- Lies between a servo's circuit board and its plastic cover, so that parts and solder points under the board do not knock or chafe on the floor when the aircraft vibrates.
- Datum: middle of the cover, y lengthwise, z up.
- Floor: at z 0.9, 8.6 mm wide between its walls; a radius of 0.25 mm at their feet leaves 8.1 mm flat. The pad must stay on it when the cover is taken off.
- Board underside at z 2.4; leave at least 0.9 mm for its parts.
- The motor takes the floor up to y −1.55. Two round bosses, Ø3.9 with a radius of 0.25 mm at their feet, stand at (±4.2, 13.2), and the lead's solder joints are centred on y 12.6.
- 0–50 °C, damp air.
- 50,000 a year.

The gap between floor and board is 1.5 mm, and 0.9 mm of it must stay free. Foam 0.5 mm thick leaves 1.0 mm. It is soft, does not conduct and is easily cut from sheet, so a steel-rule die makes the piece in one stroke. An adhesive back holds it to the cover when the servo is opened.

The outline is 7.5 x 10.5 mm, centred on y 6. In width that leaves 0.55 mm a side to the walls, but only 0.3 mm to the radius at their feet. It must be laid within 0.3 mm of the middle so as not to ride up the edges; by hand that takes tweezers and an eye on both gaps. In length it runs from y 0.75 to 11.25: clear of the motor, 1.35 mm short of the middle of the lead's joints, and just up to the level of the bosses. The corners are rounded to 1 mm, which takes them away from the bosses and makes them less likely to peel. They end 0.34 mm from the bosses, but only 0.09 mm from the radius at their feet; any error in length must therefore be toward the motor, where 2.3 mm is free.

The model, in CadQuery:

```python
"""Insulating pad. Its origin is the middle of the adhesive underside, which lies at (0, 6, 0.9) from the cover's datum."""

import cadquery as cq

CORNER = 1.0
PAD_W = 7.5
PAD_L = 10.5
PAD_T = 0.5

result = (
    cq.Workplane("XY")
    .rect(PAD_W, PAD_L)
    .extrude(PAD_T)
    .edges("|Z")
    .fillet(CORNER)
)
```
